- Handle for a drawer front, to be grasped anywhere along its width, with a place for a strip label. Six per trolley, 18,000 a year.
- Datum: the top edge and middle of the front's face.
- The front is 570 mm wide and at least 67 mm high.
- Seven 3.2 mm rivets come through it from behind, 20 mm below the top, at -248, -156, -64, 28, 120, 212 and 248 mm.
- The trolley's corner posts stand 20 mm in front of the face; nothing should project beyond them.
- A finger tab for the drawer's catch begins 43.5 mm below the top near the right end and must stay within a finger's reach.
- Load: 150 N from one hand, about 100 mm wide.
- Oily hands, daily wear.

One constant shape along 568 mm is a job for an extrusion, sawn to length. I use 6063-T6 aluminium.

A flat flange, 21 mm high and 1.6 mm thick, lies on the front and takes the rivets. From its top a curved blade swings out and down to 39 mm below the front's edge, 4.5 mm above the finger tab. It projects exactly 20 mm, level with the posts, and leaves about 17 mm behind its tip for fingers.

A 150 N pull at the tip acts 31 mm below the blade's root. Over a 100 mm hand that is 4.6 Nm on a 1.6 mm wall, or about 108 MPa, against a proof stress near 170 MPa.

The tip ends in a 3.2 mm bead, so fingers don't bear on an edge. Two small lips on the outside frame the label. The 3.3 mm rivet holes are drilled from the back in a jig.

CAD program (FreeCAD, mm):

```python
"""Pull. Its origin lies at the top of the front's face."""

import FreeCAD as App
import Part
from FreeCAD import Vector

PULL_L, PULL_T, PULL_DROP, PULL_OUT, PULL_H, PULL_LIPS = 568, 1.6, 6, 20, 33, (0.22, 0.86)
RIVET_DROP = 20
PULL_RIVETS = tuple(range(-248, 212, 92))
CATCH_RIVETS = (212, 248)
PULL_HOLE = 3.3

m, tip = PULL_T / 2, Vector(-PULL_L / 2, PULL_T - PULL_OUT, PULL_T - PULL_DROP - PULL_H)
bow = Part.Arc(
    Vector(-PULL_L / 2, -m, -PULL_DROP - m),
    Vector(-PULL_L / 2, -0.65 * PULL_OUT, -PULL_DROP - 0.37 * PULL_H),
    tip,
).toShape()


def beside_bow(u, distance):
    """The point at u along the bow, moved outward by distance."""
    parameter = bow.FirstParameter + u * (bow.LastParameter - bow.FirstParameter)
    point, tangent = bow.valueAt(parameter), bow.tangentAt(parameter)
    return Vector(point.x, point.y + tangent.z * distance, point.z - tangent.y * distance)


along = Vector(1, 0, 0)
profile = Part.Wire([
    Part.Arc(beside_bow(0, m), beside_bow(0.5, m), beside_bow(1, m)).toShape(),
    Part.LineSegment(beside_bow(1, m), beside_bow(1, -m)).toShape(),
    Part.Arc(beside_bow(1, -m), beside_bow(0.5, -m), beside_bow(0, -m)).toShape(),
    Part.LineSegment(beside_bow(0, -m), beside_bow(0, m)).toShape(),
])
pull = Part.Face(profile).extrude(along * PULL_L)
# two lips frame the label strip
lips = [Part.makeCylinder(0.7, PULL_L, beside_bow(u, m), along) for u in PULL_LIPS]
# a bead for the fingers
bead = Part.makeCylinder(PULL_T, PULL_L, tip, along)

flange = Part.makeBox(
    PULL_L, PULL_T, RIVET_DROP + 1,
    Vector(-PULL_L / 2, -PULL_T, -PULL_DROP - RIVET_DROP - 1),
)
flange = flange.makeFillet(0.5, [e for e in flange.Edges if e.BoundBox.XLength > 1])

holes = [
    Part.makeCylinder(PULL_HOLE / 2, 2 * PULL_T, Vector(x, 0, -RIVET_DROP), Vector(0, -1, 0))
    for x in PULL_RIVETS + CATCH_RIVETS
]

result = pull.multiFuse(lips + [bead, flange]).cut(holes).removeSplitter()
Part.show(result)
```
